A press's pinion shaft is held endways by its hub on one side of an iron housing. This part holds it on the other side.

- Shaft end: 22.95 mm in diameter, reaching 19 mm beyond the housing's face.
- The shaft has a flat, 10 mm from its axis and 12.7 mm long, centred 9 mm from that face.
- The housing's face is a 54 mm boss round a 23 mm bore.
- End float of the shaft: about 0.1 mm.
- Endways load is only the sideways push of a hand on the lever.
- Fitters take the part off and refit it at each tool change, with a hand key.
- Oily workshop air.
- 3,000 a year.

Frequent removal rules out a pressed ring, so this is a plain collar with one M8 set screw. It is 18 mm long, which puts a central screw exactly over the shaft's flat and leaves the shaft's end about 1 mm proud.

The 23 mm bore slides on the shaft by hand. An outside diameter of 41 mm gives a 9 mm wall for the thread and a broad ring to bear on the boss. An M8 x 10 screw seated on the flat ends at 20 mm radius, 0.5 mm below the surface, so nothing sticks out as the shaft turns.

It is turned and bored from free-cutting 11SMnPb30 bar, cross-tapped in a jig and zinc-plated against rust. The edges of both its ends have 0.5 mm chamfers.

The model, in FreeCAD:

```python
"""Shaft collar."""

import FreeCAD as App
import Part
from FreeCAD import Vector

CHAMFER = 1
FAR_BORE_D = 23
RING_D = 41
RING_L = 18
RING_SCREW_D = 8

ring = Part.makeCylinder(RING_D / 2, RING_L)
bore = Part.makeCylinder(FAR_BORE_D / 2, RING_L)
collar = ring.cut(bore)
rims = [e for e in collar.Edges if isinstance(e.Curve, Part.Circle)]
collar = collar.makeChamfer(CHAMFER / 2, rims)

screw_hole = Part.makeCylinder(
    RING_SCREW_D / 2, RING_D, Vector(0, 0, RING_L / 2), Vector(-1, 0, 0)
)

result = collar.cut(screw_hole)
Part.show(result)
```
